Spindle for a drone's spinning obstacle sensor, 3,000 rpm, 20,000 a year. It joins the motor's rotor to the sensor head. Heights in mm from the ridge of the drone's roof, on which the mast stands:

- 14.5 to 17: coupler half, bore 4.04.
- 17.6 to 19.1: encoder disc, with a D-shaped bore of 4.04, flat 1.72 from the axis. Its zero, on the flat's side, must match the head's lens, at 270°.
- 19.9 to 20.5: retaining clip for a 3.2 groove.
- 21 to 25 and 30 to 34: bearings, bore 4, with 0.5 shims outside them. Nothing may be pressed through their balls.
- 34.5 to 36.5: rotor ring, bore 24.04.
- 37.5 to 39: the mast's roof, with a 21.5 hole.
- 41: underside of the head, 1.4 thick, with a 6.1 centre hole and M2 screws at radius 6.3, at 90°, 220° and 320°.

Three 0.5 mm leads run up the axis. The 50 g head puts 1.5 N sideways at 53. Peak torque is 0.02 N m.

Everything here shares one axis, so it is turned in one piece. I choose 7075 because the wall under the clip's groove is only 0.6 mm, with a 2 mm bore for the leads.

The journal is 3.98 mm and slides through the bearings, so the balls feel no assembly force. A 24 mm flange carries the rotor ring, and the torque goes straight up into the head without loading the thin journal. With 1.5 N at the head, the upper bearing sees 1.5 × 21 = 32 N mm, about 5 MPa in the journal.

A 20 mm neck passes the mast's roof with 0.75 mm all round. That stops coarse grit but not dust, so the bearings must be shielded ones. On top, a 6 mm pilot centres the head and three M2 threads hold it. Their uneven angles let it fit one way only. A flat on the lower end, 1.7 mm from the axis, sets the encoder disc, so zero and lens always agree.

The model, in CadQuery:

```python
"""Scanner spindle, at its height above the ridge of the drone's roof."""

import math
import cadquery as cq

SHIM_T = 0.5
CLIP_T = 0.6
GROOVE_D = 3.2
JOURNAL_D = 3.98
HUB_FLANGE_Z = 21
SPINDLE_END, SPINDLE_BORE, SPINDLE_FLANGE_D, SPINDLE_FLANGE_Z, SPINDLE_NECK_D, SPINDLE_TOP = 14.5, 2, 24, (34.5, 36.5), 20, 41
SPINDLE_PILOT_D, SPINDLE_FLAT, SPINDLE_FLAT_TOP = 6, 1.7, 19.3  # the flat clocks the encoder disc
SPINDLE_SCREW_R, SPINDLE_SCREW_ANGLES = 6.3, (90, 220, 320)  # uneven, so the head fits one way only
HEAD_WALL = 1.4


def polar(r, degrees):
    return r * math.cos(math.radians(degrees)), r * math.sin(math.radians(degrees))


EDGE = 0.3  # lead-in on turned edges
SPINDLE_SCREWS = [polar(SPINDLE_SCREW_R, angle) for angle in SPINDLE_SCREW_ANGLES]

r, (low, high), clip = JOURNAL_D / 2, SPINDLE_FLANGE_Z, HUB_FLANGE_Z - SHIM_T
flange, neck, pilot, bore, top = SPINDLE_FLANGE_D / 2, SPINDLE_NECK_D / 2, SPINDLE_PILOT_D / 2, SPINDLE_BORE / 2, SPINDLE_TOP + HEAD_WALL

part = (
    cq.Workplane("XZ")
    .polyline([
        (bore, SPINDLE_END), (r - 0.2, SPINDLE_END), (r, SPINDLE_END + 0.2),
        (r, clip - CLIP_T - 0.05), (GROOVE_D / 2, clip - CLIP_T - 0.05), (GROOVE_D / 2, clip), (r, clip), (r, low),
        (flange - EDGE, low), (flange, low + EDGE), (flange, high), (neck, high), (neck, SPINDLE_TOP),
        (pilot, SPINDLE_TOP), (pilot, top - EDGE), (pilot - EDGE, top), (bore, top),
    ])
    .close()
    .revolve(360, (0, 0, 0), (0, 1, 0))
)

screws = (
    cq.Workplane("XY", origin=(0, 0, low))
    .pushPoints(SPINDLE_SCREWS)
    .circle(2 / 2)  # M2
    .extrude(SPINDLE_TOP - low)
)
flat = cq.Workplane("XY", origin=(-r, -r - 1, SPINDLE_END)).box(
    2 * r, r + 1 - SPINDLE_FLAT, SPINDLE_FLAT_TOP - SPINDLE_END, centered=False
)

result = part.cut(screws).cut(flat)
```
